- Front end of a welding robot's forearm: holds the wrist between two prongs, and the two motors that drive it.
- Datum: rear face on the roll axis; x forward, y left, z up.
- Forearm tube: bore 90, six M6 on a 122 circle in groups round top and bottom, 6 mm dowel at y 56.
- Wrist: pivots about y at x 392, 122 wide; a 26 mm torch cable passes between the prongs.
- Left pivot: reducer, pilot 70, flange 82 seated at y 71, eight M3 on 76. Right: bearing 55 × 72 × 9 from y −68 outward.
- Motors, 40 square, lie crosswise at x 103 and 53, z 46, on plates at y ±75. Belts run outside, under removable covers.
- Guide tube, 50.4, ends at x 142.
- Peak at the pivot: 590 N and 80 N m (estimate).
- Dust, spatter; 3000 yearly.

Every kilogram here loads the whole arm, and the shape is a box that opens into two prongs. So it is sand cast in A356, on its side round one core, with chills under the lower prong.

The prongs stand 126 mm apart at the wrist, 2 mm clear on each side. Belt pockets are cast into their outer faces and leave a 6 mm web. At x 210 the load gives 590 × 0.182 + 80 = 187 N m. The right bearing turns freely, so the reducer puts the whole 80 into the left prong, which takes 590 / 2 × 0.182 + 80 = 134 N m. A 6 mm web 95 mm high alone has 9000 mm³, so loads up or down put about 15 MPa in it.

The motors lie in the root, above a 56 mm passage whose margin round the guide tube takes a rubber bush. The cover faces are milled at y ±78, and the motor plates sit 3 mm below them.

Milling from both sides finishes the reducer's and bearing's seats. From the root come the face and a 5 mm long spigot, 0.04 under the tube's bore.

The part in CadQuery (millimetres):

```python
"""Fork. Its rear face, the brief's datum, lies at x = 690 here; y and z are the brief's."""

import math
import cadquery as cq

FOREARM = 1082
PITCH = {3: 0.5, 4: 0.7, 6: 1}
DRAFT = math.tan(math.radians(1.5))
LEAD = 0.5  # lead-in chamfer of seats and shaft ends
PLAY = 0.04
GRIP = 0.02
ZERO_PIN = 4  # each axis has two reamed holes, one on each of its links, that take one plain pin of this size at the axis's zero, for homing
TUBE_X = (320, 690)
TUBE_R = 68
TUBE_SPIGOT = 90
FORK = [(720, -23, 12), (900, -635, -600), (FOREARM, 0, 50), (830, -224, 300), (726, 58, 18)]
FORK_FACE, FORK_GAP, FORK_ROOM = 78, [(880, 0, 53), (975, 0, 63), (1140, 0, 63), (975, 0, 63)], (717, 819, -27, 69)
FORK_WEB, BELT_ROOM = 6, [(832, -16, 7), (1026, -22, 7), (1026, 39, 7), (900, 51, 7), (832, 53, 7)]
DUCT_MOUTH = 56
PLATE_SEAT = 75
WRIST_MOTOR_Z = 46
BELT_PITCH = 5
BELTS = {"bend": (20, 20, 685), "twist": (20, 40, 835)}  # teeth at the motor and at the joint, length
BEND_FLANGE, BEND_BODY, BEND_PCD, BEND_SCREWS = 82, 70, 76, 8
BEND_SEAT = 71
EAR_FACE = 61
RACE_6811 = (55, 72, 9)
SUPPORT_Y = -68
BEND_ZERO = (44, 36)


def spot(up, level, u=0, v=0):
    """The point at this level along an axis; u and v are the other two coordinates, in the order X, Y, Z."""
    return {"X": (level, u, v), "Y": (u, level, v), "Z": (u, v, level)}[up[-1]]


def sign(up):
    return -1 if up[0] == "-" else 1


def seat(up, level, u=0, v=0):
    """The place on that point whose Z looks along up."""
    return cq.Location(cq.Plane(spot(up, level, u, v), spot(up, 0, 1, 0), spot(up, sign(up))))


def polar(r, angle, centre=(0, 0)):
    return (centre[0] + r * math.cos(math.radians(angle)), centre[1] + r * math.sin(math.radians(angle)))


def bolt_circle(pcd, angles, centre=(0, 0)):
    """Points at the given angles, or so many evenly spaced, half a step off the first axis."""
    if isinstance(angles, int):
        angles = [(k + 0.5) * 360 / angles for k in range(angles)]
    return [polar(pcd / 2, a, centre) for a in angles]


def disc(d, centre=(0, 0)):
    return [(*centre, d / 2)]


def oblong(u0, u1, v0, v1, r):
    return [(u0 + r, v0 + r, r), (u1 - r, v0 + r, r), (u1 - r, v1 - r, r), (u0 + r, v1 - r, r)]


def arcs(outline, grow=0):
    """An outline is a counter-clockwise chain of circles (u, v, radius) joined by tangents; a negative radius is a hollow.
    Gives start, middle and end of each arc."""
    normals = []
    for (u0, v0, r0), (u1, v1, r1) in zip(outline, outline[1:] + outline[:1]):
        normals.append(math.degrees(math.atan2(v1 - v0, u1 - u0) - math.acos((r0 - r1) / math.hypot(u1 - u0, v1 - v0))))
    chain = []
    for k, (u, v, r) in enumerate(outline):
        turn = (normals[k] - normals[k - 1]) % 360 - (360 if r < 0 else 0)
        chain.append([polar(r + grow, normals[k - 1] + f * turn, (u, v)) for f in (0, 0.5, 1)])
    return chain


def contour(axis, level, outline, grow=0):
    sketch = cq.Workplane({"Y": "XZ", "Z": "XY"}[axis], origin=spot(axis, level))
    if len(outline) == 1:
        u, v, r = outline[0]
        return sketch.moveTo(u, v).circle(r + grow)
    chain = arcs(outline, grow)
    sketch = sketch.moveTo(*chain[0][0])
    for (_, middle, end), following in zip(chain, chain[1:] + chain[:1]):
        sketch = sketch.threePointArc(middle, end).lineTo(*following[0])
    return sketch.close()


def drafted(outline, parting, *ends, edge=0, grow=0):
    """The outline at the parting, drawn in along Y by the draft toward each end, where its edge is rounded."""
    levels = sorted((parting, *ends))
    wires = [contour("Y", h, outline, grow - DRAFT * abs(h - parting)).val() for h in levels]
    body = cq.Workplane(obj=cq.Solid.makeLoft(wires, True))
    if edge:
        body = body.edges().filter(lambda e: any(abs(e.Center().y - h) < 1e-3 for h in ends)).fillet(edge)
    return body


def revolved(profile, up, level, points):
    """Bodies of revolution from points (radius, height above the level), one at each place."""
    body = cq.Workplane("XZ").polyline(profile).close().revolve(360, (0, 0, 0), (0, 1, 0)).val()
    return cq.Workplane("XY").newObject([body.moved(seat(up, level, *p)) for p in points])


def fitted(up, floor, depth, d, centre):
    """A round seat with a lead-in chamfer at its mouth."""
    r = d / 2
    return revolved([(0, 0), (r, 0), (r, depth - LEAD), (r + LEAD, depth), (0, depth)], up, floor, [centre])


def reamed(up, level, points, d, depth):
    r = d / 2
    tip = depth + r * math.tan(math.radians(20))
    return revolved([(0, 0.5), (r, 0.5), (r, -depth), (0, -tip)], up, level, points)


def tapped(up, level, points, m, thread):
    r = round(m - PITCH[m] + 0.01, 1) / 2
    depth = thread + 2 * PITCH[m]
    tip = depth + r * math.tan(math.radians(20))
    profile = [(0, 0.5), (m / 2, 0.5), (m / 2, -thread), (r, -thread), (r, -depth), (0, -tip)]
    return revolved(profile, up, level, points)


def tapped_through(up, level, points, m, wall):
    return tapped(up, level, points, m, wall + 2 * PITCH[m])


def belt_span(axis):
    small, large, length = BELTS[axis]
    free = length - (small + large) * BELT_PITCH / 2
    return (free + math.sqrt(free ** 2 - 2 * ((large - small) * BELT_PITCH / math.pi) ** 2)) / 4


def belt_run(axis, rise):
    return math.sqrt(belt_span(axis) ** 2 - rise ** 2)


BEND_MOTOR_AT, TWIST_MOTOR_AT = ((FOREARM - belt_run(axis, WRIST_MOTOR_Z), WRIST_MOTOR_Z) for axis in ("bend", "twist"))
FORK_BOLTS, FORK_DOWEL = bolt_circle(122, (66, 90, 114, 246, 270, 294)), (56, 0)
PIVOT, FORK_ZERO = (FOREARM, 0), (FOREARM + BEND_ZERO[0], BEND_ZERO[1])
FORK_COVER_SCREWS = [(735, -30.5), (815, -30.5), (895, -30.5), (990, -36.5), *bolt_circle(91, (-80, 0, 80), PIVOT), (990, 55.5), (890, 66), (768, 71.5), (712.5, -10)]
PLATE_SLOTS = [(-13, -37), (13, -37)]


def plate_screws(motor_at):
    return [(motor_at[0] + u, motor_at[1] + v) for u, v in PLATE_SLOTS]


def prong_gap(grow):
    wires = [contour("Z", z, FORK_GAP, grow + flare).val() for z, flare in ((-80, 0), (62, 0), (95, 14))]
    return cq.Workplane(obj=cq.Solid.makeLoft(wires, True))


def fork_skin():
    x = TUBE_X[1]
    flange = (
        cq.Sketch()
        .polygon([
            (x - 9, 0), (x - 6, 47), (x - 3, 48), (x - 1, TUBE_R), (x + 16, TUBE_R),
            (x + 62, 42), (x + 105, 30), (x + 105, 0), (x - 9, 0),
        ])
        .vertices(cq.selectors.NearestToPointSelector((x + 16, TUBE_R, 0)))
        .fillet(10)
        .reset()
        .vertices(cq.selectors.NearestToPointSelector((x + 62, 42, 0)))
        .fillet(60)
        .reset()
    )
    skin = (
        drafted(FORK, 0, -FORK_FACE - 2, FORK_FACE + 2, grow=FORK_FACE * DRAFT)
        .union(cq.Workplane("XY").placeSketch(flange).revolve(360, (0, 0, 0), (1, 0, 0)))
        .union(drafted([(*polar(36, 40, PIVOT), 13), (*FORK_ZERO, 7)], -EAR_FACE, -FORK_FACE - 2))  # zero ear of axis 5
    )
    web = prong_gap(FORK_WEB)
    for side in (1, -1):
        skin = skin.cut(drafted(BELT_ROOM, 90 * side, 34 * side, edge=3).cut(web))
    return skin


def fork_rooms():
    """The motor room, the guide tube's passage and the gap between the prongs."""
    x0, x1, z0, z1 = FORK_ROOM
    passage = (
        cq.Workplane("XY")
        .polyline([(650, 0), (650, 38), (x0 - 6, 38), (x0 + 10, 24), (x0 + 10, 0)])
        .close()
        .revolve(360, (0, 0, 0), (1, 0, 0))
    )
    return (
        drafted(oblong(x0, x1, z0 - 1, z1, 8), 0, -66, 66, edge=5, grow=1)
        .union(drafted(oblong(x0, x1, 17, z1 - 1, 4), 0, -100, 100, grow=2))
        .union(cq.Workplane("YZ", origin=(650, 0, 0)).circle(DUCT_MOUTH / 2).extrude(860 - 650))
        .union(prong_gap(0))
        .union(drafted(disc(58, PIVOT), 0, -100, 100))
        .union(passage)
    )


fork = fork_skin().cut(fork_rooms())

# seats and threads
for up, motor_at in (("+Y", BEND_MOTOR_AT), ("-Y", TWIST_MOTOR_AT)):
    side = sign(up)
    cover_face = contour("Y", side * FORK_FACE, oblong(690, FOREARM + 70, -70, 95, 35)).extrude(-side * 3)
    plate_seat = contour(
        "Y", side * PLATE_SEAT, oblong(FORK_ROOM[0] - 1, FORK_ROOM[1] + 1, 0, FORK_ROOM[3] - 1, 6)
    ).extrude(-side * (FORK_FACE - PLATE_SEAT))
    fork = (
        fork.cut(cover_face)
        .cut(plate_seat)
        .cut(tapped(up, side * FORK_FACE, FORK_COVER_SCREWS, 3, 8))
        .cut(tapped_through(up, side * PLATE_SEAT, plate_screws(motor_at), 4, 9))
    )

# bend reducer: seat, pilot and screws
fork = (
    fork.cut(contour("Y", BEND_SEAT, disc(BEND_FLANGE + 1, PIVOT)).extrude(-(FORK_FACE - BEND_SEAT)))
    .cut(fitted("+Y", EAR_FACE, BEND_SEAT - EAR_FACE, BEND_BODY, PIVOT))
    .cut(tapped_through("+Y", BEND_SEAT, bolt_circle(BEND_PCD, BEND_SCREWS, PIVOT), 3, 9))
)

# bearing shoulder and support bearing
fork = (
    fork.cut(contour("Y", -EAR_FACE, disc(RACE_6811[1] - 4, PIVOT)).extrude(FORK_FACE - EAR_FACE))
    .cut(fitted("-Y", SUPPORT_Y, FORK_FACE + SUPPORT_Y, RACE_6811[1] - GRIP, PIVOT))
)

# spigot face, flange face and spigot
fork = (
    fork.cut(cq.Workplane("YZ", origin=(TUBE_X[1] - 5, 0, 0)).circle((TUBE_SPIGOT + 16) / 2).extrude(-5))
    .cut(
        cq.Workplane("YZ", origin=(TUBE_X[1], 0, 0))
        .circle(TUBE_R + 7)
        .circle((TUBE_SPIGOT - PLAY) / 2)
        .extrude(-10)
    )
)

# tube screws, dowel and zero hole of axis 5
fork = (
    fork.cut(tapped("-X", TUBE_X[1], FORK_BOLTS, 6, 13))
    .cut(reamed("-X", TUBE_X[1], [FORK_DOWEL], 6, 10))
    .cut(reamed("-Y", -FORK_FACE, [FORK_ZERO], ZERO_PIN, FORK_FACE - EAR_FACE))
)

result = fork
```
